We want to see whether anyone has opened a sealed electronics box. Design the seal that bridges its lid and side wall.

Use the line where the plane of the side wall meets the plane of the lid's top as datum. The lid is 2 mm thick and its edge lies 0.5 mm inside the wall's plane. Below the lid the wall is rounded; it is flat from 5 mm below the datum downwards. Socket openings begin 28 mm below. Both surfaces are powder coated and get wiped with 70% ethanol. The lid lifts straight up once its screws are out. 200 boxes a year, one seal on each.

The seal is an 18 mm disc of 0.1 mm self-adhesive, tamper-evident polyester film, folded over the lid's edge. A disc has no corners for a cloth or fingernail to lift, and polyester stands ethanol.

The fold is off centre. The disc reaches 13.5 mm down from the bend, which puts its middle level with the start of the flat wall. A full half disc, about 127 mm², then sticks to the wall. The lid gets a strip 3.6 mm deep and 14.5 mm wide, about 37 mm². Between them the film spans the rounded edge freely. The bend has a 0.5 mm inside radius, which matches the lid's inset.

With the smaller patch on the lid, that side lets go first. The film is strong, so it comes off there whole rather than tears: breaking it takes about 14.5 x 0.1 x 150 = 220 N, while 37 mm² of adhesive at some 0.5 MPa holds only about 18 N. Plain film could then be pressed back and need show nothing. The tamper-evident film shows a VOID pattern once lifted; whether that can be pressed back unnoticed has to be tested on the powder coat.

One seal also leaves a way in. With the screws out, the lid can be tilted up from its far side, while the free film bends like a hinge and stays whole. Neither patch is lifted, so no VOID pattern shows, and a longer seal on the same wall would bend in the same way. A second seal like this one, on the opposite wall, would stop it, but the brief gives each box only one. The lead engineer has to choose: two seals on each box, 400 a year, or one that misses an opening from the far side.

The model, in build123d:

```python
"""Tamper sticker. A disc, folded over the lid's edge. Origin: on the datum, where the planes of the side wall and the lid's top meet."""

import math
from build123d import *

FILM = 0.1  # tamper-evident polyester, which shows a VOID pattern once lifted
SEAL_D = 18
SEAL_DROP = 13.5
SEAL_R = 0.5

fold, arc = SEAL_DROP - SEAL_D / 2, math.pi / 2 * (SEAL_R + FILM / 2)
with BuildPart() as sticker:
    for plane, start, keep in ((Plane((0, 0, -SEAL_R), (0, 1, 0), (1, 0, 0)), fold, Align.MAX), (Plane((-SEAL_R, 0, 0), (0, 1, 0), (0, 0, 1)), fold + arc, Align.MIN)):
        with BuildSketch(plane):
            with Locations((0, -start)):
                Circle(SEAL_D / 2)
            Rectangle(SEAL_D, SEAL_D, align=(Align.CENTER, keep), mode=Mode.INTERSECT)
        extrude(amount=FILM)
    with BuildSketch(Plane.XZ):
        with Locations((-SEAL_R, -SEAL_R)):
            Circle(SEAL_R + FILM)
            Circle(SEAL_R, mode=Mode.SUBTRACT)
            Rectangle(1, 1, align=Align.MIN, mode=Mode.INTERSECT)
    extrude(amount=math.sqrt((SEAL_D / 2) ** 2 - (fold + arc / 2) ** 2), both=True)

result = sticker.part
```
